- Fills the frame of a foam cutter's table and carries the foam block. Two of them lie side by side.
- Opening in the frame: 1980 across and 1880 along.
- They rest on five joists, 40 wide, at 440 pitch along the table, with the middle one at the centre. The joists' tops lie 18 below the frame's top and have M4 threads, 690 apart for each half.
- A 4 mm mat is stuck over frame and deck, so the top must be level and without bumps.
- The table's drive hangs under the left half and has to be reached from above by one person.
- Worst load: a 290 kg block set down on one edge across the table, midway between two joists.
- 80 a year.

A block on its edge puts 1.42 kN on each half, across a free span of 400 mm. That makes 142 N m. Plywood 18 mm thick and 988 mm wide sees 142,000 / (988 x 18² / 6) = 2.7 MPa, so it is ample. The same 18 mm brings the top level with the frame.

Plywood is cheap, needs no paint under the mat, and weighs about 21 kg a half. One person can carry that, where a single panel would weigh twice as much. But a plain panel gives nobody a hold from above to reach the drive: it lies flush, and the gaps round it are only 1 to 2 mm. So each panel has two 30 mm finger holes, 400 apart across it and 660 from its middle toward one end, which is midway between two joists. By them one person tips that end up, and then takes the panel by its edges. The mat bridges the holes. The 928 mm of wood left there see 2.8 MPa, which is still ample.

Each panel is sawn to 988 x 1876 mm. This leaves 1 mm at the frame's side, 2 mm between the halves and 2 mm at each end, so the panels drop in without fitting.

Ten 4.5 mm holes match the joists' threads. They are countersunk to 9 mm, so the M4 heads sit flush and do not show through the mat.

The model, in CadQuery:

```python
"""Deck."""

import cadquery as cq


def row(pitch, count, middle=0):
    return [middle + pitch * (k - (count - 1) / 2) for k in range(count)]


CLEAR = {3: 3.4, 4: 4.5, 5: 5.5, 6: 6.6, 8: 9, 10: 11, 12: 13.5, 14: 15.5}
SINK = 9  # countersink for ISO 10642 M4
DECK = (988, 1876, 18)
JOISTS = row(440, 5)
DECK_SCREWS = row(690, 2)
GRIP_D, GRIPS = 30, [(x, 660) for x in row(400, 2)]  # finger holes, midway between two joists

result = (
    cq.Workplane("XY")
    .box(*DECK, centered=(True, True, False))
    .faces(">Z")
    .workplane(origin=(0, 0, 0))
    .pushPoints([(x, y) for x in DECK_SCREWS for y in JOISTS])
    .cskHole(CLEAR[4], SINK, 90)
    .faces(">Z")
    .workplane(origin=(0, 0, 0))
    .pushPoints(GRIPS)
    .hole(GRIP_D)
)
```
